Under a basin's plug hangs a part that keeps it upright in the drain tube while a lever lifts it 9.5 mm. Design that part.

Depths are from the underside of the drain flange's rim, with the plug shut. The tube's bore is 32 mm. Two overflow ports, 12 mm across, open into it on opposite sides, centred at depth 25. Your part hangs on an M5 screw on the axis, between two M5 nuts, 8 mm across flats; the upper nut's lower face is at 26.5. The lever is at depth 87 and its end rises, so stay above 75.

The plug can turn freely and is lifted right out for cleaning, so nothing may catch on the ports. Waste water with hair must get past. Weight hardly matters, and the only force is a light side push. Each faucet has one: 20,000 a year.

Water has to pass, so the guide is a cross of four thin fins round a 9 mm core, not a sleeve. The fins are 1.8 mm thick and 31 mm across at their widest, which leaves 0.5 mm a side in the 32 mm tube.

It is 44 mm long, from 26.5 to 70.5. A long guide limits tilt: with the draft, 0.5 mm of play at one end and 0.76 at the other, over 30 mm of fin, is 2.4 degrees in line with a fin. Midway between two fins there is more play, about 0.63 and 1.0 mm, and the tilt can reach 3.1 degrees.

The upper end moves past the overflow ports every time the plug is lifted, and the lower end does so when it comes out. A square fin could hook in a port. Both ends are therefore ramps, up to 7 mm long, from 23 mm across to the fins' full width, about 30 degrees to the axis, which ride over the edge.

Acetal slides well on brass when wet and stands soap. It is injection moulded, parted where the fins are widest, with half a degree of draft each way. The hole tapers from 6 to 5.2 mm round the screw.

The part in FreeCAD (millimetres):

```python
"""Stopper guide. Both ends of its fins are ramps, which ride over the overflow ports.
z = 0 is its lower end, at depth 70.5 with the plug shut, and z points up."""

import math

import FreeCAD as App
import Part
from FreeCAD import Vector

STOPPER_BOSS_D = 9
GUIDE_D, GUIDE_H, GUIDE_HOLE, GUIDE_DRAFT, FIN_T, FIN_END_D, FIN_RAMP = 31, 44, 5.2, 0.5, 1.8, 23, 7


def cross(z):
    """Outline of the boss and its four fins at height z, drafted away from z = FIN_RAMP."""
    inset = abs(z - FIN_RAMP) * math.tan(math.radians(GUIDE_DRAFT))
    boss_r = STOPPER_BOSS_D / 2 - inset
    fin_end = GUIDE_D / 2 - inset
    fin_side = FIN_T / 2 - inset
    fillet_r = 0.8 + inset

    # The fillet touches the side of the fin and the boss
    cy = fin_side + fillet_r
    cx = math.sqrt((boss_r + fillet_r) ** 2 - cy ** 2)
    angle = math.atan2(cy, cx)
    middle = (angle + math.pi - math.pi / 2) / 2 - math.pi / 2
    middle = (-math.pi / 2 + angle - math.pi) / 2
    on_fin = (cx, fin_side)
    on_fillet = (cx + fillet_r * math.cos(middle), cy + fillet_r * math.sin(middle))
    on_boss = (boss_r * math.cos(angle), boss_r * math.sin(angle))
    boss_middle = (boss_r * math.cos(math.pi / 4), boss_r * math.sin(math.pi / 4))

    quarter = [
        (fin_end, -fin_side),
        (fin_end, fin_side),
        on_fin,
        on_fillet,
        on_boss,
        boss_middle,
        on_boss[::-1],
        on_fillet[::-1],
        on_fin[::-1],
        (fin_side, fin_end),
    ]
    edges = []
    for i in range(4):
        turn = App.Rotation(Vector(0, 0, 1), 90 * i)
        p = [turn.multVec(Vector(x, y, z)) for x, y in quarter]
        edges += [
            Part.LineSegment(p[0], p[1]).toShape(),
            Part.LineSegment(p[1], p[2]).toShape(),
            Part.Arc(p[2], p[3], p[4]).toShape(),
            Part.Arc(p[4], p[5], p[6]).toShape(),
            Part.Arc(p[6], p[7], p[8]).toShape(),
            Part.LineSegment(p[8], p[9]).toShape(),
        ]
    return Part.Wire(edges)


guide = Part.makeLoft([cross(FIN_RAMP), cross(GUIDE_H)], True, True)
guide = guide.fuse(Part.makeLoft([cross(0), cross(FIN_RAMP)], True, True))

profile = [
    ((GUIDE_HOLE + 0.8) / 2, 0),
    (FIN_END_D / 2, 0),
    ((GUIDE_D + 0.1) / 2, FIN_RAMP),
    ((GUIDE_D + 0.1) / 2, GUIDE_H - FIN_RAMP),
    (FIN_END_D / 2, GUIDE_H),
    (GUIDE_HOLE / 2, GUIDE_H),
]
points = [Vector(x, 0, z) for x, z in profile]
envelope = Part.Face(Part.makePolygon(points + points[:1])).revolve(Vector(0, 0, 0), Vector(0, 0, 1), 360)
# Keeps the seam between the fins, so that each ramp is one face
envelope.rotate(Vector(0, 0, 0), Vector(0, 0, 1), 45)

result = guide.common(envelope)
Part.show(result)
```
